- Covers the patient's right end of a steel beam on which a hip drive slides sideways, so that hands can't reach the rails.
- Datum: hip axis at the machine's centre; x outward to the right, y to the rear, z up.
- Beam: y = 285 to 405, z = 291 to 351, ending at x = 600. M4 threads in its top at x = 340 and 575, y = 340.
- Rails under the beam: x = 295 to 515.
- Moving parts under the beam: y = 272 to 418. Beyond x = 526 they reach up to z = 255 at most.
- The hip housing's rear wall slides past at y = 170; its arm slides underneath, up to z = 236.
- In an emergency a key goes in from the end to a screw at y = 345, z = 268.
- Room: x = 250 to 650.
- Wiped with disinfectant; 40 a year.

The cover is 332 mm long, short enough to print, so it needs no mould. A closed end with inside bosses is awkward in sheet. I print it in PA12 with a 3 mm wall, then smooth and paint it so that it wipes clean.

The shell runs from x = 304 to 636, which is 36 mm past the beam. Its front wall at y = 180 leaves 10 mm to the sliding housing. The rear wall at y = 436 clears the moving parts. The lower edge at z = 258 stays 22 mm above the arm.

The end wall runs down to z = 258 as well, with just a 12 mm hole through which the 8 mm key reaches the screw. Two hollow bosses rest on the beam's top and take M4 screws from above, with the heads sunk. The top edges are rounded, and the front slopes down towards the patient.

An end wall cut open up to z = 292 would let the key in too, but hands with it: the cut would be 34 mm high and about 200 mm wide, and the rails end only 121 mm behind it. A 3 mm floor, its underside at z = 258, closes the bottom from x = 530 to the end wall. It lies 3 mm above the moving parts there; further in, it would meet their screw heads. Even so, hands can still get at the rails: through the open inner end, where the rails stick out 9 mm, and over the arm. The gap there is 22 mm only above the arm's highest part. With the hip drive run fully inward, that part ends at x = 459, and a whole hand fits under the floor and up to the rails' outer ends. When the drive runs out again, its screw heads come within 4 mm of the floor's edge and can crush a finger. So the drive may move sideways only while its button on the hand pendant is held, by someone who watches both ends of the beam, and the openings need a warning label.

The part in FreeCAD (millimetres):

```python
"""Right beam cover. Here x points to the patient's left, so the cover lies at x = -636 to -304."""

import math
import FreeCAD as App
import Part
from FreeCAD import Vector

WALL, DRAFT = 3, 1 / 55  # the draft, about a degree, widens the screws' bosses and wells upward
BEAM_COVER = [(180, 230, 12), (436, 230, 12), (436, 358, 25), (250, 358, 40), (180, 305, 20)]
BEAM_END, BEAM_COVER_IN, BEAM_COVER_LOW = 636, 304, 258
BEAM_FLOOR_IN, WIDTH_KEY, WIDTH_KEY_HOLE = 530, (345, 268), 12  # the floor's inner edge; y and z of the emergency key, and its hole
BEAM_Z = 321
BEAM = (120, 60)
BEAM_TOP = BEAM_Z + BEAM[1] / 2
BEAM_COVER_SCREWS = [(340, 340), (575, 340)]


def rim(corners, x, inset=0.0):
    """The outline through corners (y, z, radius) in the plane x, each side moved inward by inset."""
    n = len(corners)
    points = [Vector(x, y, z) for y, z, r in corners]
    ways = [(points[(k + 1) % n] - points[k]).normalize() for k in range(n)]
    arcs = []
    for k, corner in enumerate(corners):
        a, b = ways[k - 1], ways[k]
        turn = math.atan2(a.cross(b).x, a.dot(b))
        at = points[k] + (b - a) * (inset / math.sin(turn))
        r = corner[2] - inset
        run = r * math.tan(turn / 2)
        middle = at + (b - a).normalize() * (r * (1 / math.cos(turn / 2) - 1))
        arcs.append((at - a * run, middle, at + b * run))
    edges = []
    for k, (start, middle, end) in enumerate(arcs):
        edges.append(Part.Arc(start, middle, end).toShape())
        edges.append(Part.LineSegment(end, arcs[(k + 1) % n][0]).toShape())
    return Part.Wire(edges)


def brick(x0, x1, y0, y1, z0, z1):
    return Part.makeBox(x1 - x0, y1 - y0, z1 - z0, Vector(x0, y0, z0))


def cushion(corners, x0, x1, r, wall=0.0):
    """An outline in y and z, from x0 to x1, with its rim at x1 rounded. With wall: the room inside it."""
    solid = Part.Face(rim(corners, x0 + wall, wall)).extrude(Vector(x1 - x0 - 2 * wall, 0, 0))
    end = [e for e in solid.Edges if abs(e.CenterOfMass.x - (x1 - wall)) < 1e-4]
    return solid.makeFillet(r - wall, end)


CLEAR = {3: 3.4, 4: 4.5, 5: 5.5, 6: 6.6, 8: 9, 10: 11, 12: 13.5}
FAR = 3000


def seat_screws(part, z, points, skin):
    """Hollow bosses for M4 screws, from the height z on which they seat out to the skin."""
    for x, y in points:
        boss = Part.makeCone(7, 7 + 200 * DRAFT, 200, Vector(x, y, z))
        part = part.fuse(boss.common(skin))
    for x, y in points:
        hole = Part.makeCylinder(CLEAR[4] / 2, WALL + 1, Vector(x, y, z - 1))
        # the room for the screw's head and its driver, from the floor of its boss outward
        well = Part.makeCone(4.75, 4.75 + 200 * DRAFT, 200, Vector(x, y, z + WALL))
        part = part.cut(hole).cut(well)
    return part.removeSplitter()


def make_left_beam_cover():
    def skin(wall):
        return cushion(BEAM_COVER, BEAM_COVER_IN - 20, BEAM_END, 10, wall)

    part = skin(0).cut(skin(WALL)).common(brick(BEAM_COVER_IN, FAR, 0, FAR, BEAM_COVER_LOW, FAR))
    floor = brick(BEAM_FLOOR_IN, FAR, 0, FAR, BEAM_COVER_LOW, BEAM_COVER_LOW + WALL).common(skin(1))
    part = part.fuse(floor).removeSplitter()  # the floor; with the hip drive run inward, a hand still fits under it to the rails' ends
    part = part.cut(Part.makeCylinder(WIDTH_KEY_HOLE / 2, WALL + 2, Vector(BEAM_END - WALL - 1, *WIDTH_KEY), Vector(1, 0, 0)))
    return seat_screws(part, BEAM_TOP, BEAM_COVER_SCREWS, skin(1))


def make_right_beam_cover():
    return make_left_beam_cover().mirror(Vector(0, 0, 0), Vector(1, 0, 0))


result = make_right_beam_cover()
Part.show(result)
```
